Closes the middle of a three-jaw gripper, over the moving wedge and between the jaws. Heights start from the top of the guide plates on which it lies.

- Guide plates: M3 threads at radius 21, at 30, 150 and 270°.
- Jaws at 90, 210 and 330°: finger pads start at radius 28.5 when closed and move outward; their tops are at z 1.1. Fingers may reach inward over the cover.
- Behind the pads, the jaws pass below at z −0.2. The wedge rises to z −0.47.
- A loose centre tube, 21.92 outside and 20 inside, ends at z −0.3 and must be kept from coming out.
- The passage through the tube stays open.
- No air pressure acts here; expect dust and handling knocks.
- 400 a year.

Only 1.1 mm lies between the plates and the fingers, and there is no pressure to hold. A flat sheet is enough: 0.8 mm DC01, laser-cut, tumbled and blackened. Its top stays 0.3 mm under the finger pads.

The outline starts as a 59 mm circle. Flats at radius 28 face the jaws and leave 0.5 mm to the closed pads. Between the jaws the flats come in to 25, which still leaves metal round the 3.4 mm screw holes at radius 21.

The central hole is 20 mm, equal to the tube's bore. The rim therefore overlaps the tube's wall and keeps it in, while the passage stays clear.

Screw heads must sit on top, as the sheet is too thin to sink them. They lie between the jaws, and wide fingers have to clear them.

CAD program (FreeCAD, mm):

```python
"""Top cover."""

import math
import FreeCAD as App
import Part
from FreeCAD import Vector

JAW_ANGLES = (90, 210, 330)
SECTOR_ANGLES = (30, 150, 270)  # between the jaws
BORE_D = 20
COVER_T, COVER_D = 0.8, 59  # its top lies 0.3 under the jaws' pads, so that fingers pass over it
COVER_JAW_R, COVER_SECTOR_R = 28, 25  # its edges toward the jaws, and between them
COVER_SCREW_R = 21
COVER_HOLE_D = 3.4


def polar(radius, angle):
    return radius * math.cos(math.radians(angle)), radius * math.sin(math.radians(angle))


cover = Part.makeCylinder(COVER_D / 2, COVER_T)
for angles, radius in ((JAW_ANGLES, COVER_JAW_R), (SECTOR_ANGLES, COVER_SECTOR_R)):
    for angle in angles:
        box = Part.makeBox(COVER_D, COVER_D, COVER_T + 2, Vector(radius, -COVER_D / 2, -1))
        cover = cover.cut(box.rotated(Vector(0, 0, 0), Vector(0, 0, 1), angle))

cover = cover.cut(Part.makeCylinder(BORE_D / 2, COVER_T + 2, Vector(0, 0, -1)))
for angle in SECTOR_ANGLES:
    x, y = polar(COVER_SCREW_R, angle)
    cover = cover.cut(Part.makeCylinder(COVER_HOLE_D / 2, COVER_T + 2, Vector(x, y, -1)))

result = cover
Part.show(result)
```
